In a prealigner, a 200 mm silicon wafer of about 53 g is held by its middle and spun at up to 720° a second while a sensor reads its edge. The part that holds it sits on an 8 mm motor shaft with a flat 0.5 mm deep. The shaft ends 17.8 mm above the underside of a fixed cover plate 4.76 mm thick, and its flat runs from 7.8 to 13.8 mm above that same underside. Vacuum at 0.8 bar below the room's pressure arrives through its 2 mm bore. The wafer's underside must lie 15 mm above the plate's upper face, and the rotating part must not touch the plate. Forty are needed a year.

The part is round and must run true, so I turn it from 6061-T6 and ream the bore to 8.02 mm. It is 14 mm high, which leaves 1 mm above the cover plate.

A 42 mm disc, 4 mm thick, supports the wafer on a 22 mm hub. The shaft ends 2 mm below the face, so the open bore forms a small vacuum chamber. Two crossed grooves lead from it to rings of 9 and 17 mm radius, all 2 mm wide and 0.5 mm deep. A 3 mm land outside the outer ring seals against the wafer.

The open area is about 457 mm². At 0.8 bar it holds with some 36 N, against a wafer weight of 0.5 N.

One M5 set screw bears on the shaft's flat. It sits 5 mm up the hub, below the disc, where a key can reach it from the side. Hard anodising protects the face from wear by silicon. The bore and the M5 thread are plugged meanwhile, because a coat 0.05 mm thick would narrow the bore to 7.97 mm and keep the shaft out.

The model, in CadQuery:

```python
"""Aligner chuck. The vacuum comes up the shaft, and spreads in two rings under the wafer.

z = 0 is the hub's foot, 1 mm above the cover plate's upper face.
"""

import cadquery as cq

SEAM = 0.5
CHUCK_D = 42
CHUCK_H = 14
CHUCK_RINGS = (9, 17)
CHUCK_FEED = 33
CHUCK_SHAFT = 8
CHUCK_SCREW_Z = 5
CHUCK_HUB, CHUCK_BORE = 22, CHUCK_SHAFT + 0.02
VACUUM_D = 2


def chuck_blank():
    hub = cq.Workplane("XY").circle(CHUCK_HUB / 2).extrude(CHUCK_H)
    plate = cq.Workplane("XY", origin=(0, 0, CHUCK_H)).circle(CHUCK_D / 2).extrude(-4)
    return hub.union(plate).faces(">Z").workplane().hole(CHUCK_BORE)


chuck = chuck_blank()

top = cq.Workplane("XY", origin=(0, 0, CHUCK_H))
grooves = top.slot2D(CHUCK_FEED + VACUUM_D, VACUUM_D, 0).extrude(-SEAM)
grooves = grooves.union(top.slot2D(CHUCK_FEED + VACUUM_D, VACUUM_D, 90).extrude(-SEAM))
for r in CHUCK_RINGS:
    ring = top.circle(r + VACUUM_D / 2).circle(r - VACUUM_D / 2).extrude(-SEAM)
    grooves = grooves.union(ring)
chuck = chuck.cut(grooves)

screw = cq.Workplane("YZ", origin=(0, 0, CHUCK_SCREW_Z)).circle(5 / 2).extrude(CHUCK_D)
chuck = chuck.cut(screw)

result = chuck
```
